- Job: cross wall near the operator's end of a robot cell's welded base. It ties the deck to the side walls and lets supplies in.
- Datum: floor and centre plane.
- Above it: the deck's underside at 146 mm. Side walls: inner faces at ±290 mm. All are steel plate, 8 to 10 mm thick.
- A plate 364 mm wide and 8 mm thick passes through at 138 to 146 mm, centred. It must go in without forcing.
- In front, two open pockets lie between 182 and 290 mm each side, with floors at 62 mm. A mains connector sits in one and an air coupling in the other. Each has an M20 × 1.5 shank 12 mm long and a hexagon 26 across flats.
- Console cables, with plugs up to 40 mm, pass near the middle.
- Load: about 2 kN up or down from each pocket floor in an emergency stop.
- Floors are uneven by 2 mm.
- 60 a year.

This is a flat wall with openings, so I laser-cut it from 8 mm S235 and weld it in. It is 580 mm wide, to meet both side walls, and runs from 3 mm above the floor to the deck at 146 mm. The 3 mm keeps it off the high spots.

The passing plate gets a notch in the top edge, 365 mm wide and 8 mm deep. That leaves 0.5 mm each side: enough to assemble, and small enough to weld over.

The two connectors screw straight into the wall at ±260 mm, 106 mm up. Eight millimetres gives five turns of M20 × 1.5, so no nuts are needed behind. The hexagon's corners reach 15 mm from the axis and the side wall is 30 mm away, so a spanner fits.

The console's cables get a Ø50 hole at 70 mm height. A rubber grommet with a 3 mm wall leaves 44 mm for the 40 mm plugs. The connector threads are cut in a jig before welding and masked for powder coating.

The model, in FreeCAD:

```python
"""Bulkhead."""

import FreeCAD as App
import Part
from FreeCAD import Vector

BASE_X, DECK_Z, DECK_T, WEB_T, FLOOR_GAP = 298, 156, 10, 8, 3
UNDER, INNER_X = DECK_Z - DECK_T, BASE_X - WEB_T
POCKET_X = 182
NOSE_PLAY = 0.5  # each side of the nose plate in the bulkhead's notch
INLET_X, INLET_Z = 260, 106
WAY_D = 50
BULKHEAD_WAY_Z = 70
BACK = Vector(0, 1, 0)


def mirrored(half):
    return half + [(-x, z) for x, z in reversed(half)]


def drill(x, z, d):
    return Part.makeCylinder(d / 2, WEB_T, Vector(x, 0, z), BACK)


points = [Vector(x, 0, z) for x, z in mirrored([
    (INNER_X, FLOOR_GAP),
    (INNER_X, UNDER),
    (POCKET_X + NOSE_PLAY, UNDER),
    (POCKET_X + NOSE_PLAY, UNDER - WEB_T),
])]
wall = Part.Face(Part.makePolygon(points + points[:1])).extrude(BACK * WEB_T)
wall = wall.cut([drill(s * INLET_X, INLET_Z, 20) for s in (-1, 1)])
wall = wall.cut(drill(0, BULKHEAD_WAY_Z, WAY_D))

result = wall
Part.show(result)
```
